The right palm of a piano-playing robot holds four finger units, a swinging thumb and the wrist cuff, under 2 kg held 88 mm from the wrist flange or 3 N at each fingertip; 50 a year are needed. From the flange's centre, x toward the fingers, y toward the thumb, z to the back of the hand: the knuckle axis is at x = 80, z = 31, and finger units 16 mm wide at y = 30, 6.45, -17.1 and -40.65 slope down from it at 23 degrees, 47 mm rearward, each on two M2 screws from below. The thumb swings 65 degrees about a line at y = 14, z = -8 on 4 mm pins in bushes 6 mm across and 4 mm long, starting at x = 14.4 and 50.3, and the cuff, 52 mm across, ends at x = 14.3 with three M3 screws and a 4 mm dowel at z = -11. Three more M3 screws clamp the cuff to the wrist; they go in from outside at x = 8, at 70, 180 and 290 degrees from the back of the hand. The palm also carries the thumb's swing servo, which lies on the swing line from x = 26 to 44, 20 mm wide and 10 mm high, on two M2 screws from below, and the hand's circuit board and back cover on two 2.2 mm tapping screws each. The leads come in through a 14 mm hole in the cuff.

So many pockets at odd angles would take many set-ups to mill, so I print the palm in PA12 and ream only the fits.

Each finger unit sits in its own pocket with 0.3 mm of play at the sides, which leaves walls of 7 mm between pockets. Its screws come up through a 3 mm floor from deep wells, so a finger can be changed alone.

The thumb needs a notch that follows its swing, with a slot for each arm of its carrier. Both bush seats are reamed to 5.98 mm in one pass from the wrist end. They are therefore in line, and the bushes press in.

The cuff lies in a 52.5 mm recess. Three inserts take its M3 screws, and a reamed hole takes the dowel. The 2 kg payload acts 74 mm beyond that joint, so it asks 20 N x 0.074 m = 1.5 N m. The fingertips ask more: with all five straight, four press 142 mm and the thumb 120 mm beyond the joint, which makes 12 N x 0.142 m + 3 N x 0.12 m = 2.1 N m. The screws spread this over a pattern 33 mm wide and 23.5 mm high, so the single lower one is pulled with at most 2.1 N m / 0.0235 m = 90 N.

CAD program (FreeCAD, mm):

```python
"""Right palm."""

import math

import FreeCAD as App
import Part
from FreeCAD import Vector

CLEAR = {2: 2.2, 2.5: 2.9, 3: 3.4, 4: 4.5, 5: 5.5, 6: 6.6, 8: 9, 10: 10.2}
PRESS = 0.02
WRIST_RING_X = 5
SPIGOT_D = 44


class CUFF:  # the hand's metal socket; angles: from its back
    d = 52
    end = 14.3
    hole = 14
    screw_x = 8
    angles = (70, 180, 290)
    inserts = ((16.5, 6), (-16.5, 6), (0, -17.5))
    key = 4
    key_z = -11


PALM = [(5.3, -30, 30, -28, 28, (2, 2)), (20, -40, 35, -27, 30, (2.2, 2.4)), (40, -52, 41, -20, 36, (2.8, 3.2)), (60, -53, 42, -5, 41, (3.4, 4.5)), (72, -53, 42, 7, 43, (4, 5)), (82, -53, 42, 19, 43, (4, 5))]
KNUCKLE_X, KNUCKLE_Z, PALM_TILT, PALM_SPLIT, PALM_BACK, PALM_FRONT = 80, 31, 23, 3, -61, -9.5
KEY_PITCH = 23.55
INDEX_Y = 30
LUG_R = 7.5


class KNUCKLE:  # each finger's frame; behind the knuckle
    width = 16
    tail = -47
    floor = -13.6
    web = 3
    foot = (-41, -24)
    screws = (-36, -26)
    play = 0.3


class SWING_BUSH:
    d = 6


SERVO_SIDE = 11
THUMB_AT = (58, 51, 6)
THUMB_SPLAY = 3
THUMB_W = 18
SWING_Y, SWING_Z, SWING_ARMS, SWING_SERVO, SWING_GAP = 14, -8, ((18.7, 25.7), (44.3, 50)), (26, 44), 0.3  # the carrier's two arms and the servo between them, along X
SWING_HUB, SWING_LUG, SWING_KEEPER = 11, 59, 55.6  # a screw across the front bore keeps its pin and bush in


class HAND_BOARD:
    x = -44
    screws = 21


X = Vector(1, 0, 0)
Y = Vector(0, 1, 0)
Z = Vector(0, 0, 1)


def rods(d, starts, way, length):
    return [Part.makeCylinder(d / 2, length, Vector(p), way) for p in starts]


def block(xs, ys, zs):
    return Part.makeBox(xs[1] - xs[0], ys[1] - ys[0], zs[1] - zs[0], Vector(xs[0], ys[0], zs[0]))


def outline(points):
    return Part.Face(Part.makePolygon([*points, points[0]]))


def less(shape, tools):
    for tool in tools:
        shape = shape.cut(tool)
    return shape


def spline(points, first, last):
    """The smooth cubic through points at the parameters 0, 1, 2 and so on, with first and last as its end derivatives."""
    n = len(points) - 1
    factors, ways = [0], [first]
    for k in range(1, n):
        factors.append(1 / (4 - factors[-1]))
        ways.append(((points[k + 1] - points[k - 1]) * 3 - ways[-1]) * factors[-1])
    ways.append(last)
    for k in range(n - 1, 0, -1):
        ways[k] = ways[k] - ways[k + 1] * factors[k]
    poles = [points[0], points[0] + first * (1 / 3)]
    for k in range(1, n):
        poles.append((points[k] + ways[k] * (1 / 3)) * 2 - (points[k + 1] - ways[k + 1] * (1 / 3)))
    poles += [points[n] - last * (1 / 3), points[n]]
    curve = Part.BSplineCurve()
    curve.buildFromPolesMultsKnots(poles, [4] + [1] * (n - 1) + [4], [float(k) for k in range(n + 1)], False, 3)
    return curve


def section(x, y0, y1, z0, z1, n, mid):
    """The outline across X at x: y0 to y1 wide at height mid, z0 to z1 high. n, above and below: 2 an ellipse, 3 full, 6 nearly square."""
    y, half, edges = (y0 + y1) / 2, (y1 - y0) / 2, []
    for high, power in zip((z1 - mid, z0 - mid), n):
        turns = [k * math.pi / 400 for k in range(401)]
        rise = [abs(math.sin(t)) ** (2 / power) if 0 < k < 400 else 0 for k, t in enumerate(turns)]
        fine = [Vector(x, y + half * math.copysign(abs(math.cos(t)) ** (2 / power), math.cos(t)), mid + high * r) for t, r in zip(turns, rise)]
        run = [0]
        for a, b in zip(fine, fine[1:]):
            run.append(run[-1] + (b - a).Length)
        points, i = [fine[0]], 0
        for k in range(1, 12):
            s = run[-1] * k / 12
            while run[i + 1] <= s:
                i += 1
            points.append(fine[i] + (fine[i + 1] - fine[i]) * ((s - run[i]) / (run[i + 1] - run[i])))
        points.append(fine[-1])
        way = Vector(0, 0, math.copysign(run[-1] / 12, high))
        edges.append(spline(points, way, way * -1).toShape())
    return Part.Wire(edges)


def even(rows):
    """Rows at even steps, on curves that pass through the given ones and never overshoot them: a loft through uneven sections bulges."""
    flat = [(*r[:5], *r[5], (r[3] + r[4]) / 2) for r in rows]
    steps = [math.hypot(b[0] - a[0], max(abs(v - u) for u, v in zip(a[1:5], b[1:5]))) for a, b in zip(flat, flat[1:])]
    rates = [[(v - u) / h for u, v in zip(a, b)] for a, b, h in zip(flat, flat[1:], steps)]
    slopes = [rates[0], *([2 * p * q / (p + q) if p * q > 0 else 0 for p, q in zip(a, b)] for a, b in zip(rates, rates[1:])), rates[-1]]
    out, count = [], min(max(round(sum(steps) / 15), 20), 40)
    for i in range(count):
        s, k = i * sum(steps) / (count - 1), 0
        while k < len(steps) - 1 and s > steps[k]:
            s, k = s - steps[k], k + 1
        t, h = s / steps[k], steps[k]
        r = [(1 + 2 * t) * (1 - t) ** 2 * a + t * (1 - t) ** 2 * h * p + t * t * (3 - 2 * t) * b + t * t * (t - 1) * h * q for a, b, p, q in zip(flat[k], flat[k + 1], slopes[k], slopes[k + 1])]
        out.append((*r[:5], (r[5], r[6]), r[7]))
    return out


PALM_FRAME = App.Placement(Vector(KNUCKLE_X, 0, KNUCKLE_Z), App.Rotation(Y, -PALM_TILT))
FINGER_Y = [INDEX_Y - KEY_PITCH * k for k in range(4)]
HAND_MIDDLE = sum(FINGER_Y) / 4
COVER_SCREWS = [(-22, HAND_MIDDLE + y) for y in (-KEY_PITCH, KEY_PITCH)]
SWING_SCREWS = [(38, y) for y in (-5, 5)]  # x from the flange, y from the servo's shaft
KNUCKLE_FOOT = KNUCKLE.floor - KNUCKLE.web


def palm_body():
    """A smooth solid along X through the rows (x, y0, y1, z0, z1, n) of PALM."""
    return Part.makeLoft([section(*r) for r in even(PALM)], True, False, False, 8)


def thumb_room():
    """The notch in which the thumb's carrier lies and swings, and a slot for each of its arms."""
    def inner(x):
        return THUMB_AT[1] - THUMB_W / 2 - 1.5 + (x - THUMB_AT[0]) * math.tan(math.radians(THUMB_SPLAY))

    def flat(points):
        return outline([Vector(x, y, SWING_Z) for x, y in points])

    def swing(points):
        return flat(points).revolve(Vector(0, SWING_Y, SWING_Z), Vector(-1, 0, 0), 125)

    room = [
        swing([(7, inner(7)), (70, inner(70)), (70, 80), (7, 80)]),
        flat([(7, inner(7)), (90, inner(90)), (90, 80), (7, 80)]).extrude(Z * 26),
    ]
    for (first, last), top in zip(SWING_ARMS, (9, 6.5)):
        first, last = first - SWING_GAP, last + SWING_GAP
        room.append(swing([(first, SWING_Y + 3), (last, SWING_Y + 3), (last, 60), (first, 60)]))
        room += rods(SWING_HUB + 2, [(first, SWING_Y, SWING_Z)], X, last - first)
        room.append(block((first, last), (SWING_Y, 60), (SWING_Z - SWING_HUB / 2 - 1, SWING_Z + top)))
    return room


def on_palm(shape):
    return shape.transformed(PALM_FRAME.toMatrix())


def in_palm(points):
    return [PALM_FRAME.multVec(Vector(p)) for p in points]


def palm_holes():
    """The seats of both swing bushes in one line, and the dowel's hole."""
    key = (CUFF.end, 0, CUFF.key_z)
    return [
        *rods(SWING_BUSH.d - PRESS, [(CUFF.end, SWING_Y, SWING_Z)], X, SWING_LUG + 6 - CUFF.end),
        *rods(CUFF.key - PRESS, [key], X, 9),
        *rods(round(CUFF.key - PRESS - 0.2, 1), [key], X, 10),
    ]


def cuff_notch(angle):
    """A slot along X, cut outward from the spigot."""
    x0, x1, r, z = 2 * WRIST_RING_X - CUFF.screw_x, CUFF.screw_x, 3.3, SPIGOT_D / 2
    slot = Part.Wire([
        Part.LineSegment(Vector(x0, -r, z), Vector(x1, -r, z)).toShape(),
        Part.Arc(Vector(x1, -r, z), Vector(x1 + r, 0, z), Vector(x1, r, z)).toShape(),
        Part.LineSegment(Vector(x1, r, z), Vector(x0, r, z)).toShape(),
        Part.Arc(Vector(x0, r, z), Vector(x0 - r, 0, z), Vector(x0, -r, z)).toShape(),
    ])
    return Part.Face(slot).extrude(Z * 20).rotated(Vector(0, 0, 0), X, -angle)


def keeper_seat():
    return Vector(SWING_KEEPER, SWING_Y, SWING_Z - SWING_HUB / 2)


def right_palm():
    down, lug_from, k = PALM_FRAME.Rotation.multVec(Z) * -1, SWING_ARMS[1][1] + SWING_GAP, KNUCKLE

    def screws(depth):
        return [(x, SWING_Y + y, SWING_Z - depth) for x, y in SWING_SCREWS]

    def frame_screws(depth):
        return in_palm([(x, y, KNUCKLE_FOOT - depth) for y in FINGER_Y for x in k.screws])

    pocket = [(k.tail - k.play, 10), (k.tail - k.play, -12.3), (k.foot[0] - k.play, KNUCKLE_FOOT), (k.foot[1] + 2 * k.play, KNUCKLE_FOOT), (-7, -LUG_R - k.play), (-7, 10)]

    part = less(palm_body(), [
        on_palm(block((PALM_BACK, PALM_FRONT), (-60, 60), (PALM_SPLIT, 50))),
        on_palm(block((PALM_FRONT, 40), (-60, 60), (-50, 50))),
    ])
    for hub in rods(SWING_HUB + 1, [(lug_from - 1, SWING_Y, SWING_Z)], X, SWING_LUG + 1 - lug_from):  # front bearing of the thumb
        part = part.fuse(hub)

    cuts = []
    for y in FINGER_Y:  # pockets for frame and servo
        half = k.width / 2 + k.play
        cuts.append(on_palm(outline([Vector(u, y - half, v) for u, v in pocket]).extrude(Y * (2 * half))))
        cuts.append(on_palm(block((k.foot[0], PALM_FRONT + 1), (y - SERVO_SIDE / 2 - 0.3, y + SERVO_SIDE / 2 + 0.3), (k.floor, 10))))
    cuts += rods(CLEAR[2], frame_screws(0), down, 3)
    cuts += rods(4.2, frame_screws(3), down, 20)
    cuts += rods(2.4, in_palm([(x, y, PALM_SPLIT) for x, y in COVER_SCREWS]), down, 4)
    cuts += rods(4.8, in_palm([(x, y, PALM_SPLIT - 4) for x, y in COVER_SCREWS]), down, 40)
    cuts += rods(CUFF.d + 0.5, [(0, 0, 0)], X, CUFF.end)
    cuts += rods(4, [(CUFF.end, y, z) for y, z in CUFF.inserts], X, 7)
    cuts += [cuff_notch(angle) for angle in CUFF.angles]  # notches for the screws' heads
    cuts += rods(CUFF.hole, [(CUFF.end, 0, 0)], X, 4)
    cuts.append(block((CUFF.end, 25), (-12, 2), (-5, 22)))  # cable well
    cuts.append(block((SWING_SERVO[0] - 0.5, SWING_SERVO[1] + 0.5), (SWING_Y - 10, 60), (SWING_Z - 5, SWING_Z + 5.2)))
    cuts.append(block((20, 30), (0, 8), (SWING_Z + 5, 22)))  # way for the thumb's leads
    cuts.append(block((20, 25), (0, SWING_Y + 1), (SWING_Z + 5, SWING_Z + 9)))
    cuts += thumb_room()
    cuts += palm_holes()
    cuts += rods(4.8, [keeper_seat()], Z * -1, 3)
    cuts += rods(1.7, [keeper_seat()], Z, 14)
    part = less(part, cuts)

    for post in rods(5.6, in_palm(hand_board_screws(PALM_SPLIT + 2)), down, 8):
        part = part.fuse(post)
    part = less(part, [
        *rods(1.7, in_palm(hand_board_screws(PALM_SPLIT + 2)), down, 7),
        *rods(CLEAR[2], screws(5), Z * -1, 3),
        *rods(4.4, screws(8), Z * -1, 20),
    ])
    return part.removeSplitter()


def hand_board_screws(z, y=HAND_MIDDLE):
    return [Vector(HAND_BOARD.x + dx, y, z) for dx in (-HAND_BOARD.screws / 2, HAND_BOARD.screws / 2)]


result = right_palm()
Part.show(result)
```
